We need the connector block on the tail of a sewer crawler, where the air hose and tether arrive. It stands on a flat stainless plate, y = 0, rearward negative; x = 0 is the centre line, z = 0 the ground.

The plate has M4 threads, 7.5 deep, at (±13, 66) and (±13, 140), and a 14.5 mm cable way at (−7, 81). At (0, 122) a turning 10 mm pipe sticks out 10 mm and takes the air, 7 bar. A guide ring 13.4 across and 6 long lies half in the plate and half in your part, with a 2 mm O-ring behind it and a second one ahead of it, in the plate, to keep the sewage out. Air that gets past the first, in your part, must escape outside, not into the plate.

From behind come a G1/2 hose adapter (stud 9 mm, hexagon 27) in line with the pipe, and a tether socket, M16 × 1.5 (stud 9 mm), in line with the cable way. Eye rings at x ±30 sweep a 10 mm radius. Sewage all round; 25 a year.

Two ports, a rotary seal and a vent meet here, so one milled block does it all. Brass C360 cuts clean pipe threads, though sewage slowly leaches its zinc.

The block is 38 wide, which leaves 1 mm to the sweep of the eye rings, and 86 high, to take the screws beyond both ports. Its 24 mm depth is the air line's sum: 11 mm of G1/2 thread with its drill run-out, a web of about 2 mm that stops the O-ring from slipping back (the air presses it forward, onto the guide ring), and a 13.4 mm bore 5.7 deep for O-ring and half the guide ring.

A slot 3 high and 1.5 deep crosses the front face at the pipe's height. It lets leaking air out at both sides.

The M16 port goes straight through at 14.5 mm, its own tapping size, in line with the plate's cable way. A face groove 1.15 deep round it takes a 17 × 1.5 O-ring. Four counterbores sink the M4 heads 5 mm.

CAD program (CadQuery, mm):

```python
"""Union block. Takes the air hose and the tether's socket; the face on the rear plate is y = 0."""

from math import radians, tan
import cadquery as cq

SIDES = (-1, 1)
G12 = 20.95  # pipe thread G1/2, ISO 228
PITCH = {G12: 1.814}
CLEAR = {3: 3.4, 4: 4.5, 5: 5.5, 6: 6.6, 8: 9}
CAP_HEAD = {3: 5.5, 4: 7, 5: 8.5, 6: 10, 8: 13}
DRILL_POINT = 140
CORD_GROOVE = 2.7
RING_GROOVE = 2.1
RING_DEPTH = 1.15
ROLL_Z = 122
CORE_WAY = 14.5
PIPE_WAY = 10.5
PIPE_GLAND = 13.4
LANTERN_L = 6
VENT = (3, 1.5)
UNION_W, UNION_Z, UNION_T, SOCKET_AT = 38, (60, 146), 24, (-7, 81)
UNION_SCREWS = [(s * 13, z) for s in SIDES for z in (66, 140)]


def tap_drill(d):
    return round(d - PITCH[d], 1)


def tapped(d, depth):
    """A blind thread along +y, drilled two pitches deeper; it ends in the drill's point."""
    core = tap_drill(d)
    drilled = depth + 2 * PITCH[d]
    point = core / 2 / tan(radians(DRILL_POINT / 2))
    return (
        cq.Workplane("XY")
        .polyline([
            (0, 0),
            (d / 2, 0),
            (d / 2, depth),
            (core / 2, depth),
            (core / 2, drilled),
            (0, drilled + point),
        ])
        .close()
        .revolve(360, (0, 0), (0, 1))
    )


GLAND_DEPTH = CORD_GROOVE + LANTERN_L / 2
SOCKET_RING = 17  # the bore of the O-ring round the tether's cores

block = (
    cq.Workplane("XZ")
    .moveTo(0, sum(UNION_Z) / 2)
    .rect(UNION_W, UNION_Z[1] - UNION_Z[0])
    .extrude(UNION_T)
    .edges("|Y")
    .fillet(3)
)

ring_groove = (
    cq.Workplane("XZ")
    .center(*SOCKET_AT)
    .circle(SOCKET_RING / 2 + RING_GROOVE - 0.3)
    .circle(SOCKET_RING / 2 - 0.3)
    .extrude(RING_DEPTH)
)
# air that passes the first O-ring leaves here
vent = cq.Workplane("XY", origin=(0, 0, ROLL_Z)).box(UNION_W, 2 * VENT[1], VENT[0])
# the air pipe's first O-ring holds the air
gland = cq.Workplane("XZ").center(0, ROLL_Z).circle(PIPE_GLAND / 2).extrude(GLAND_DEPTH)

block = (
    block.cut(ring_groove)
    .cut(vent)
    .cut(tapped(G12, 11).translate((0, -UNION_T, ROLL_Z)))
    .cut(gland)
)

result = (
    block.copyWorkplane(cq.Workplane("XZ", origin=(0, -UNION_T, 0)))
    .pushPoints([(0, ROLL_Z)])
    .hole(PIPE_WAY)
    .pushPoints([SOCKET_AT])
    .cboreHole(CORE_WAY, 16, 11)  # M16 x 1.5
    .pushPoints(UNION_SCREWS)
    .cboreHole(CLEAR[4], CAP_HEAD[4] + 0.5, 5)
)
```
